A short, steep stair leads up to a service walkway. Two sloping side members carry its five treads.

- Slope 49° from level.
- Top: the member's centre line meets an upright steel plate 1,637 mm above the floor. The plate is 136 mm high, centred on that point.
- Bottom: it stands on a level foot plate 170 mm long and 70 mm wide, whose top is 6 mm above the floor.
- The treads are 506 mm long and fit between the two members, whose centre lines are 546 mm apart.
- Load: a person with a bag, 1.5 kN, at mid-length and all on one side.
- Welded together, indoors; 60 a year.

Each member is a beam with a level span of (1,637 − 6) / tan 49° = 1,418 mm. With 1.5 kN in the middle the moment is 1,500 × 1.418 / 4 = 532 N m.

I stand an 80 × 40 × 2 mm S235 tube on edge. It has 9.3 cm³ that way, so the stress is about 57 MPa. Its 40 mm width leaves exactly the 506 mm between the members that the treads need, and gives them a flat face to be welded to.

Both ends are sawn as mitres, upright at the top and level at the foot, so that each end sits flat on its plate. The slanted cuts make the tube's end longer than 80 mm: 122 mm at the top and 106 mm at the foot. Both fit their plates with room for a weld. Along the centre line the piece is 2,161 mm long. It needs no holes and is painted with the stair.

The stair as drawn has no handrail, and a climb of 1.7 m at 49° is not safe without one. I ask the stair's designer to add, before the stair is made, a rail of 38 × 1.5 mm tube on each side, 900 mm above the treads' front edges. Each rail stands on three upright posts of the same tube, welded to the member's upper face beside the top, middle and bottom treads, which keep the member from twisting when someone leans on the rail. The face is 40 mm wide, so it takes the 38 mm posts as it is. A rail with its posts weighs about 6 kg and adds only 1 MPa to the member's stress. Nobody uses the stair until both rails are on.

The part in CadQuery (millimetres):

```python
"""Stair stringer. The origin is where its centre line meets the upright plate at the top; Z runs down along the centre line, and X points to the underside."""

import math
import cadquery as cq


def box(w, h, wall):
    return {"w": w, "h": h, "wall": wall, "r": 2 * wall}


WALK_CHANNEL_W = 120
TUBE_80X40 = box(80, 40, 2)
PAD_T = 6  # foot of a light leg
WALK_Z = 1710
DECK_T = 3
WALK_MID = WALK_Z - DECK_T - WALK_CHANNEL_W / 2
STAIR_ANGLE = 49
STAIR_Z = WALK_MID - 10


def stock(section, z0, z1):
    """A length of tube along Z."""
    w, h, wall, r = (section[k] for k in ("w", "h", "wall", "r"))
    outer = cq.Workplane("XY", origin=(0, 0, z0)).rect(w, h).extrude(z1 - z0).edges("|Z").fillet(r)
    inner = (
        cq.Workplane("XY", origin=(0, 0, z0))
        .rect(w - 2 * wall, h - 2 * wall)
        .extrude(z1 - z0)
        .edges("|Z")
        .fillet(r - wall)
    )
    return outer.cut(inner)


def strut(section, run, angle):
    """A slanted member, mitred to an upright face at its start and to a level face at its end."""
    length, a = run / math.cos(math.radians(angle)), math.radians(angle)
    w = section["w"]
    side = (
        cq.Workplane("XZ")
        .polyline([
            (-w, -w * math.tan(a)),
            (w, w * math.tan(a)),
            (w, length - w / math.tan(a)),
            (-w, length + w / math.tan(a)),
        ])
        .close()
        .extrude(section["h"], both=True)
    )
    return stock(section, -2 * w, length + 2 * w).intersect(side)


# its upper face is left plain for the handrail's posts
result = strut(TUBE_80X40, (STAIR_Z - PAD_T) / math.tan(math.radians(STAIR_ANGLE)), STAIR_ANGLE)
```
